Behind a generator that spins at 95,000 rpm sits the compressor that it shares its air with. This part closes the generator's rear end, carries its rear bearing and must not spoil the compressor's inflow. Datum: the recessed face in the housing's rear end on which this part sits, 2 mm ahead of the housing's rearmost face; backward positive. Housing bore 84 mm, three M4 threads on a 93 mm circle, winding 5 mm inside. The 28 x 8 mm bearing lies from -2 to +6; its outer ring floats radially in an O-ring, 28 x 1.5, and is pushed backward with 40 N. Intake air arrives in a ring from 102 to 150 mm in diameter and must turn inward to a 64 mm inlet at +29. A 5 mm hexagon drive runs along the axis to the compressor's shaft, which starts at +28. Cooling air has to enter here for the rotor's gap, 40 to 42 mm in diameter. Yearly need: 20.

This bearing fixes the rotor lengthwise, so its seat ends in a solid shoulder at +6 that takes the 40 N. The seat is 28.06 mm in diameter with a 30.4 mm groove, 2 mm wide, which squeezes the O-ring by 20%. I turn it together with the 83.9 mm spigot in one chucking, so that they run true to each other.

A 6 mm flange of 102 mm diameter carries the three screws and ends level with the inner wall of the air ring. From it a cone narrows from 82 to 30 mm over the next 14 mm. It fills the dead space that the air would otherwise tumble into on its way to the inlet. It stops at +20, 8 mm ahead of the compressor's shaft, and its 24 mm bore clears the hexagon.

Six 5 mm vents on a 38 mm circle run right through the cone to the rotor's gap. 6061-T6 turns well and carries the bearing's heat into the airstream.

The part in CadQuery (millimetres):

```python
"""Rear shield. z runs backward along the shaft; the brief's datum lies at z = -26."""

import cadquery as cq

CLEAR = {3: 3.4, 4: 4.5, 5: 5.5, 6: 6.6, 8: 9}  # ISO 273 medium
SLIP = 0.1
SPIGOT_H = 2
GEN_REAR = -24
GEN_BORE_R = 42
GEN_SKIN_R = 51
SHIELD_SCREW_R = 46.5
SHIELD_VENT_R = 19
SHIELD_VENT_D = 5
SHIELD_BACK = -20
GEN_BEARING, GEN_BEARING_Z = (12, 28, 8), (-118, -28)  # 6001 hybrid ceramic
DAMPER_PLAY, DAMPER_DEPTH, DAMPER_W = 0.06, 1.2, 2  # the bearing's outer ring floats in an O-ring of 1.5 cord, squeezed by 20%

GEN_B = GEN_REAR - SPIGOT_H
AFT_Z = GEN_BEARING_Z[1]
GEN_RACE_R = (GEN_BEARING[1] + DAMPER_PLAY) / 2
GEN_RACE_W = GEN_BEARING[2]
GEN_DAMPER_R = GEN_BEARING[1] / 2 + DAMPER_DEPTH
AFT_DAMPER_Z = AFT_Z + GEN_RACE_W / 2
SPIGOT_R = GEN_BORE_R - SLIP / 2
REAR_SHIELD_SECTION = [
    (GEN_RACE_R, GEN_B - 3.5), (GEN_RACE_R + 0.5, GEN_B - 4),
    (SPIGOT_R - 0.5, GEN_B - 4), (SPIGOT_R, GEN_B - 3.5), (SPIGOT_R, GEN_B),
    (GEN_SKIN_R, GEN_B), (GEN_SKIN_R, SHIELD_BACK - 1), (GEN_SKIN_R - 1, SHIELD_BACK),
    (GEN_BORE_R - 1, SHIELD_BACK), (GEN_RACE_R + 1, -6), (GEN_RACE_R - 2, -6),
    (GEN_RACE_R - 2, AFT_Z + GEN_RACE_W), (GEN_RACE_R, AFT_Z + GEN_RACE_W)]


def make_rear_shield():
    damper = cq.Workplane("XY", origin=(0, 0, AFT_DAMPER_Z)).cylinder(DAMPER_W, GEN_DAMPER_R)
    screws = (
        cq.Workplane("XY", origin=(0, 0, SHIELD_BACK))
        .polarArray(SHIELD_SCREW_R, 0, 360, 3)
        .circle(CLEAR[4] / 2)
        .extrude(GEN_B - SHIELD_BACK)
    )
    vents = (
        cq.Workplane("XY", origin=(0, 0, GEN_B - 4))
        .polarArray(SHIELD_VENT_R, 0, 360, 6)
        .circle(SHIELD_VENT_D / 2)
        .extrude(30)
    )
    return (
        cq.Workplane("XZ")
        .polyline(REAR_SHIELD_SECTION)
        .close()
        .revolve(360, (0, 0, 0), (0, 1, 0))
        .cut(damper)
        .cut(screws)
        .cut(vents)
    )


result = make_rear_shield()
```
